- Seals the cover of a gear case on the flank of a pipe crawler's body.
- It lies in a groove in the body, 2.1 mm wide and 1.15 mm deep. The flat cover is screwed down metal to metal over it.
- The groove's centre line follows the outside of five overlapping circles of 28.1 mm radius, their centres in a row 47.5 mm apart. Radii of 5.9 mm round the waists between them.
- Inside: grease and gas at 1 bar. Outside: sewage, to 5 m of depth.
- The groove faces sideways while the cover goes on, and the fitter has no hand free to hold the seal.
- 400 a year. A simple mould is allowed.

The groove bends inward at eight waists, where a round O-ring would spring out. The seal is therefore moulded to the groove's own outline, in NBR, which stands grease and sewage.

A cord of 1.5 mm stands 0.35 mm proud of the 1.15 mm groove, so the cover squeezes it by 23%. Its section of 1.77 mm² fills 73% of the groove's 2.42 mm², which leaves the rubber room to spread.

Ten nibs hold it on the upright flank, one at the top and one at the bottom of each circle. They are 2.3 mm across and so grip the 2.1 mm groove by 0.1 mm a side. They are 0.6 mm thick and end 0.1 mm below the groove's mouth, so the cover never lands on them.

The mould parts in the middle of the cord, which keeps the flash off both sealing faces.

The part in CadQuery (millimetres):

```python
"""Cover seal. Moulded to the shape of its groove, in which its nibs hold it while the cover goes on."""

import math

import cadquery as cq

UP = (0, 0, 1)
BOTH = (1, -1)
CORD, GROOVE_W, GROOVE_DEEP, GROOVE_OUT = 1.5, 2.1, 1.15, 2.1  # O-ring, squeezed 23%, and its distance from an opening
AXLE_PITCH = 95
AXLE_YS = (-AXLE_PITCH, 0, AXLE_PITCH)
IDLER_YS = (-AXLE_PITCH / 2, AXLE_PITCH / 2)
POCKET_R = 26


def gear_case(more=0.0):
    """The room of five gears in a row, with rounded waists."""
    r, waist_r = POCKET_R + more, 8 - more
    half = AXLE_PITCH / 4
    waist_y = math.sqrt((r + waist_r) ** 2 - half**2)
    dx, dy = (v * r / (r + waist_r) for v in (half, waist_y))  # where a waist meets a pocket
    ys = sorted(AXLE_YS + IDLER_YS)

    outline = cq.Workplane("XY").moveTo(ys[0] + dx, dy)
    for s in BOTH:  # one long side and the end after it, then the same turned half round
        for y in ys[1:]:
            outline = outline.threePointArc(
                (s * (y - half), s * (waist_y - waist_r)), (s * (y - dx), s * dy)
            )
            if y < ys[-1]:
                outline = outline.threePointArc((s * y, s * r), (s * (y + dx), s * dy))
            else:
                outline = outline.threePointArc((s * (y + r), 0), (s * (y - dx), -s * dy))
    return outline.close()


def make_face_seal(path):
    """An O-ring as it lies in its groove, whose mouth is z = 0."""
    line = path.translate((0, 0, CORD / 2 - GROOVE_DEEP))
    start = cq.Plane(line.val().positionAt(0), xDir=UP, normal=line.val().tangentAt(0))
    return cq.Workplane(start).circle(CORD / 2).sweep(line)


nibs = (
    cq.Workplane("XY", origin=(0, 0, CORD / 2 - GROOVE_DEEP))
    .pushPoints([(y, s * (POCKET_R + GROOVE_OUT)) for y in AXLE_YS + IDLER_YS for s in BOTH])
    .circle(GROOVE_W / 2 + 0.1)
    .extrude(0.3, both=True)
)

result = make_face_seal(gear_case(GROOVE_OUT)).union(nibs)
```
